Four of these clamp the cylinders of each actuator, so we need 12,000 a year. The tube is 20.83 outside and ends in a flare 25 across and 0.8 thick, with a 0.4 radius at its root. The part slides along the tube and presses the flare against a flat face.

From the tube's axis, three #6-32 socket head screws sit on a 30 mm circle: one at 180 degrees and two at 64 degrees each side of zero. Their heads are 5.74 across, and each is tightened to 1.36 N m. Air pulls on the tube with 294 N. The actuator's mounting faces lie 17.4 from the axis at 90 degrees each side of zero and 18.55 at 180: stay within them. The tube must be free to turn until the screws are tight. Units are handled roughly, in dry warehouses, and the part is in plain view.

The screws load this part far more than the air does. At 1.36 N m each pulls about 1.36 / (0.2 × 0.0035) = 1,940 N, on a lever of some 3.35 to the middle of the flare's contact. Round the ring that makes 3 × 1,940 × 3.35 / 2π = 3,100 N mm. The flat side lies 12 from the axis and leaves a neck 1.5 wide and 4.3 thick, which sees about 700 MPa with its edges eased. Soft stainless would yield, so the part is 420, hardened.

Three lobes in hard steel are slow to mill. At 12,000 a year a metal injection mould pays, and it asks for an even 4.3 thickness, one flat face to sinter on and rounded outer edges.

The lobes lie within a 37 circle, and the other two sides bow out to 14. Centred, the lobes stop about 0.05 short of the mounting faces. The bore's play is 0.085 each way, so a straightedge across those faces sets the part before its screws are tight. That isn't enough for every part: moulded sizes vary by up to 0.5%, which is 0.17 on the 34.71 across the front lobes, and the faces leave only 0.09 there. As drawn, some parts will stand past them. The 37 circle must come down to 36.6, which makes the front lobes 34.54 across, and 34.71 at the largest. The 21 bore turns freely on the tube, and its 0.3 chamfer clears the flare's root.

The part in FreeCAD (millimetres):

```python
"""Flange."""

from math import acos, asin, cos, degrees, radians, sin

import FreeCAD as App
import Part
from FreeCAD import Vector

LEAD_IN = 0.3
FLANGE_D, FLANGE_FLAT, FLANGE_T = 37, 12, 4.3
FLANGE_SIDE, FLANGE_SIDE_R, FLANGE_TIP_R, FLANGE_CORNER_R, FLANGE_EDGE_R = 14, 45, 3, 0.5, 0.3
FLANGE_BORE, FLANGE_HOLE_D = 21, 3.8
BOLT_CIRCLE, FRONT_BOLT, BACK_BOLT = 30, 64, 180  # degrees from the middle of the flat side
BOLT_SPOTS = [(BOLT_CIRCLE / 2 * cos(a), BOLT_CIRCLE / 2 * sin(a)) for a in map(radians, (FRONT_BOLT, BACK_BOLT, -FRONT_BOLT))]


def rims(part, d):
    """The circular edges of diameter d."""
    return [e for e in part.Edges if isinstance(e.Curve, Part.Circle) and abs(2 * e.Curve.Radius - d) < 1e-4]


def polar(r, angle):
    """The point at radius r and an angle in degrees."""
    return Vector(r * cos(radians(angle)), r * sin(radians(angle)), 0)


def arc(centre, r, start, end):
    """A counterclockwise arc between two angles in degrees."""
    return Part.makeCircle(r, centre, Vector(0, 0, 1), start, end)


# two bowed sides, and a flat one across +X
origin = Vector(0, 0, 0)
side = (FRONT_BOLT + BACK_BOLT) / 2
side_centre = polar(FLANGE_SIDE - FLANGE_SIDE_R, side)

# the tip fillets touch the outer circle at side -/+ tip, and the bowed side at side -/+ bow
tip_r = FLANGE_D / 2 - FLANGE_TIP_R
bow_r = FLANGE_SIDE_R - FLANGE_TIP_R
offset = FLANGE_SIDE_R - FLANGE_SIDE
tip = degrees(acos((bow_r**2 - tip_r**2 - offset**2) / (2 * tip_r * offset)))
bow = degrees(asin(tip_r * sin(radians(tip)) / bow_r))

# the corner fillets touch the outer circle at this angle
corner_r = FLANGE_D / 2 - FLANGE_CORNER_R
corner = degrees(acos((FLANGE_FLAT - FLANGE_CORNER_R) / corner_r))

half = [
    arc(polar(corner_r, corner), FLANGE_CORNER_R, 0, corner),
    arc(origin, FLANGE_D / 2, corner, side - tip),
    arc(polar(tip_r, side - tip), FLANGE_TIP_R, side - tip, side - bow),
    arc(side_centre, FLANGE_SIDE_R, side - bow, side + bow),
    arc(polar(tip_r, side + tip), FLANGE_TIP_R, side + bow, side + tip),
]
back = arc(origin, FLANGE_D / 2, side + tip, 360 - side - tip)
other_half = [e.mirror(origin, Vector(0, 1, 0)) for e in reversed(half)]
flat_y = corner_r * sin(radians(corner))
flat = Part.makeLine(Vector(FLANGE_FLAT, -flat_y, 0), Vector(FLANGE_FLAT, flat_y, 0))
outline = Part.Wire(half + [back] + other_half + [flat])

flange = Part.Face(outline).extrude(Vector(0, 0, FLANGE_T))
flange = flange.makeFillet(FLANGE_EDGE_R, [e for e in flange.Edges if abs(e.CenterOfMass.z - FLANGE_T) < 1e-4])
flange = flange.cut(Part.makeCylinder(FLANGE_BORE / 2, FLANGE_T + 2, Vector(0, 0, -1)))
flange = flange.makeChamfer(LEAD_IN, rims(flange, FLANGE_BORE))  # clears the root of the flare
for x, y in BOLT_SPOTS:
    flange = flange.cut(Part.makeCylinder(FLANGE_HOLE_D / 2, FLANGE_T + 2, Vector(x, y, -1)))

result = flange
Part.show(result)
```
